- A pair of these carries a tool's cross beam under its swivel flange; 80 a year.
- Datum: swivel axis, x forward, and the beam's top face.
- Beam: 70 mm square tube with 10 mm corner radii, running across. Its middle is at x = -15.
- Flange: its flat underside is 42 mm above the beam, from x = -124 to 62 and 66 mm to each side.
- Between the pair a lock nut must be reached with a spanner from the front or back, and cables drop into the beam.
- Load on the pair: 4.1 kN hanging and 520 N m tipping along x.
- Welded at top and bottom.

Tipping acts along x, so each riser is a plate standing in that direction, where it is stiffest. The front and back stay open for the spanner and the cables.

The foot can't be much wider than the flat on the beam, which is 50 mm between the corner radii, so I make it 54 mm. It stands 15 mm behind the axis, which adds 4.1 kN × 15 mm to the tipping, so each plate takes about 290 N m there. On 50 × 12 mm that is 58 MPa, plus 3 from the weight. The top spreads to 108 mm, which gives the flange a long seam and steadies it fore and aft.

Plain 12 mm S355, laser cut with four straight edges, welds easily to both neighbours. It needs no machining, since the hub above is bored after everything is joined.

The part in build123d (millimetres):

```python
"""Riser, drawn lying flat: x from the swivel axis, y up from the beam's top face, z through the plate. FLANGE_Z and BEAM_Z are heights above the floor."""

from build123d import *

FLANGE_Z = 1215
BEAM = 70
BEAM_Z = 1138
BEAM_X = -85
BEAM_TOP = BEAM_Z + BEAM / 2
MIDDLE_X = BEAM_X + BEAM
RISER_T = 12


def outline(*corners, plane=Plane.XY):
    """A polygon; a third number is that corner's radius."""
    points = [c[:2] for c in corners]
    clockwise = sum(a[0] * b[1] - a[1] * b[0] for a, b in zip(points, points[1:] + points[:1])) < 0
    with BuildSketch(plane) as sketch:
        Polygon(*(points[::-1] if clockwise else points), align=None)
        for x, y, *radius in corners:
            if radius:
                fillet(sketch.vertices().sort_by_distance((x, y, 0))[0], radius[0])
    return sketch.sketch


with BuildPart() as riser:
    extrude(outline((MIDDLE_X - 27, 0), (MIDDLE_X + 27, 0), (50, FLANGE_Z - BEAM_TOP), (-58, FLANGE_Z - BEAM_TOP)), amount=RISER_T)

result = riser.part
```
